Background: a toy rover's mock aerial has a thick base and a slender coloured tip, which a child of eight pushes in. Design the tip. Heights are from the seat in the base.

- The seat is the floor of a 7.3 mm well, 3 mm deep.
- A round hole runs down from it: 3.65 mm at the seat, 3.55 mm at its lower end, 4 mm long. Below that the base opens to about 5 mm in diameter, which leaves an edge to catch on.
- The rover's folding mast sweeps overhead: stay under 25 mm.
- It carries no load but handling, and must not come out by itself.
- The upper end may not be sharp; children lean over it.
- Orange, 100,000 a year.

A child has to fit it with one push, so the tip ends in a split snap peg and is moulded in one piece with it, in orange ABS.

The peg is 3.4 mm in diameter. A 1.2 mm slit leaves two prongs of 1.1 mm, and it runs 1.5 mm up into the tip to lengthen them. Two barbs measure 4.25 mm across and catch below the hole with 0.15 mm of end play. They are only 2 mm wide.

Above the seat the shaft tapers from 4.2 to 2.5 mm. A 3.4 mm ball makes the end blunt, 15.7 mm up and well under the mast's sweep.

The piece lies on its side in the mould, parted along its middle, so barbs and ball need no slides. The gate is at the shaft's foot, where the base's well hides its mark.

CAD program (CadQuery, mm):

```python
"""Aerial tip."""

import cadquery as cq

WALL = 1.5
BARB, BARB_PLAY, PEG_PLAY = 0.35, 0.15, 0.15  # a catch's depth and end play, and a snap peg's play
TIP_H = 14
TIP_D = (4.2, 2.5)
BALL_D = 3.4
TIP_PEG_D, TIP_GRIP, PEG_BARB_L, PEG_SLIT = 3.4, 4, 1.6, 1.2


def turned(profile):
    """Revolves points (radius, height) about the z axis."""
    return cq.Workplane("XZ").polyline(profile).close().revolve(360, (0, 0, 0), (0, 1, 0))


def split_pin(d, play, neck, barb_l, slit, flats):
    """A split pin along -z. Its barbs, on the x axis, catch behind a hole of d + play."""
    r, barb = d / 2, (d + play) / 2 + BARB
    pin = turned([(0, 0), (r, 0), (r, -neck), (barb, -neck), (barb, -neck - 0.4), (r - 0.3, -neck - barb_l), (0, -neck - barb_l)])
    sides = (
        cq.Workplane("XY", origin=(0, 0, -neck))
        .pushPoints([(0, (flats + d) / 2), (0, -(flats + d) / 2)])
        .rect(2 * d, d)
        .extrude(-barb_l)
    )
    gap = cq.Workplane("XY").rect(slit, 2 * d).extrude(-neck - barb_l)
    return pin.cut(sides).cut(gap)


def make_aerial_tip():
    tip = turned([(0, 0), (TIP_D[0] / 2, 0), (TIP_D[1] / 2, TIP_H - 1), (0, TIP_H - 1)])
    ball = cq.Workplane("XY", origin=(0, 0, TIP_H)).sphere(BALL_D / 2)
    slit = cq.Workplane("XY").rect(PEG_SLIT, 2 * TIP_D[0]).extrude(WALL)
    pin = split_pin(TIP_PEG_D, PEG_PLAY, TIP_GRIP + BARB_PLAY, PEG_BARB_L, PEG_SLIT, 2)
    return tip.union(ball).cut(slit).union(pin)


result = make_aerial_tip()
```
